- Covers the patient end of an IV line until it is connected.
- Lets sterilising gas in, and air out while the line is filled, yet gives dirt no straight way in.
- Datum: the tip of the male luer cone that it sits on.
- Cone: Ø3.96 at the tip, 6% taper, 7.6 mm long, ending at a Ø6.2 ridge.
- A locking collar surrounds the cone from 2.6 mm behind the tip; its thread crests leave Ø7.0 free.
- Held by friction alone; pulled straight off by gloved fingers with 2 to 15 N.
- One per set, 1,000,000 a year, thrown away after use.

A soft LDPE sleeve can stretch on the cone and be stripped off its core pin, so it is injection moulded with no moving core. Its bore follows the cone's 6% taper, 0.03 mm tight, and takes 5.3 mm of it. At Ø6.6 the mouth clears the collar's thread by 0.2 mm a side.

The grip is split into three lands by two ring grooves. Each land has one notch, 0.8 wide and 0.1 deep, on opposite sides in turn, so gas must go half round the cone in each groove. The last notch runs on to 7.5 mm from the mouth and stays open even if the cap is pushed further on.

With an overall length of 18 mm, about 15 mm stands out of the collar for the fingers, with five ribs. Broken baffles and two beads lie beyond the tip; they are 0.2 mm high, low enough to strip. The pull-off force is to be tested.

CAD program (CadQuery, mm):

```python
"""Outlet cap: Z from its mouth to its closed end; the tip of the male cone lies at Z = SLEEVE_ON."""

import cadquery as cq
from math import radians, tan

DRAFT = 1
SLOPE = tan(radians(DRAFT))
EDGE_R = 0.3
TAPER = 0.06
TIP_D = 3.96
ENTRY_L, ENTRY_W = 0.5, 0.25  # lead-in of the mouth
SLEEVE_L, SLEEVE_D, SLEEVE_ROUND, SLEEVE_ON = 18, (6.6, 5.3), 0.8, 5.3
SLEEVE_RIBS, SLEEVE_RIB_R, SLEEVE_RIB_W, SLEEVE_RIB_L = 5, 3.2, 1, 16.8
SLEEVE_END, SLEEVE_TIGHT = 1.1, 0.03
MAZE_DEPTH, MAZE_W, GALLERIES = 0.1, 0.8, (1.5, 3.3)  # a tortuous vent: gas goes half round the cone in each gallery
BAFFLES, BAFFLE_GAP, BEADS, BEAD_W = (7.5, 9.9), (-0.3, 1.2), (11.6, 14), 1
BEAD_H = 0.2  # low enough to strip off the core pin


def male_r(length):
    """Radius of a male cone, so far from its tip."""
    return (TIP_D + TAPER * length) / 2


def make_grip_ribs(profile, count, width, wide_end):
    """Ribs round Z with that half section, drafted from their wide end."""
    blades = (
        cq.Workplane(wide_end)
        .polarArray(profile[0][0] + 0.5, 0, 360, count)
        .rect(2, width)
        .extrude(max(z for _, z in profile) + 1, taper=DRAFT)
    )
    return cq.Workplane("XZ").polyline(profile).close().revolve().intersect(blades)


def sleeve_r(depth):
    """Radius of the outlet cap's bore, so far from its mouth."""
    return male_r(SLEEVE_ON - depth) - SLEEVE_TIGHT / 2


def make_sleeve_ring(start, end, height):
    """A ring on the outlet cap's bore, with sloped flanks: a bead if its height is negative, else a groove."""
    crest = [(sleeve_r(z) + height, z) for z in (start + abs(height), end - abs(height))]
    return (
        cq.Workplane("XZ")
        .polyline([(sleeve_r(start) - height, start - abs(height)), *crest, (sleeve_r(end) - height, end + abs(height))])
        .close()
        .revolve()
    )


depth, inside = SLEEVE_L - SLEEVE_END, SLEEVE_D[1] / 2 - 0.2
end, floor = (SLEEVE_D[1] / 2, SLEEVE_L), (sleeve_r(depth), depth)
mouth = [(sleeve_r(ENTRY_L), ENTRY_L), (sleeve_r(0) + ENTRY_W, 0)]
cap = (
    cq.Workplane("XZ")
    .polyline([*mouth, (SLEEVE_D[0] / 2, 0), end, (0, SLEEVE_L), (0, depth), floor])
    .close()
    .revolve()
    .edges(">>Z[-2]")  # round the bore's floor
    .fillet(EDGE_R)
    .edges(">Z")
    .fillet(SLEEVE_ROUND)
)
rib = [(inside, 0), (SLEEVE_RIB_R, 0), (SLEEVE_RIB_R - SLEEVE_RIB_L * SLOPE, SLEEVE_RIB_L), (inside, SLEEVE_RIB_L + 0.5)]
cap = cap.union(make_grip_ribs(rib, SLEEVE_RIBS, SLEEVE_RIB_W, "XY"))

# Vent: ring galleries, and one notch across each land, on opposite sides in turn.
# The last runs on into the baffle's gap, past the cone's deepest seat
in_gap = sum(BAFFLE_GAP) / 2
for z in GALLERIES:
    cap = cap.cut(make_sleeve_ring(z, z + MAZE_W, MAZE_DEPTH))
turns = [0, *(z + MAZE_W / 2 for z in GALLERIES), BAFFLES[0]]
for k, (start, stop) in enumerate(zip(turns, turns[1:])):
    side = cq.Workplane("XY").box(MAZE_W, SLEEVE_L, 2 * SLEEVE_L).translate((in_gap, (-1) ** k * SLEEVE_L / 2, 0))
    cap = cap.cut(make_sleeve_ring(start, stop, MAZE_DEPTH).intersect(side))

# Beyond the cone's tip: broken baffles, then two beads
gap = cq.Workplane("XY").box(BAFFLE_GAP[1] - BAFFLE_GAP[0], SLEEVE_L, 2 * SLEEVE_L).translate((in_gap, 0, 0))
for z in BAFFLES + BEADS:
    bead = make_sleeve_ring(z - BEAD_W / 2, z + BEAD_W / 2, -BEAD_H)
    cap = cap.union(bead.cut(gap) if z in BAFFLES else bead)

result = cap
```
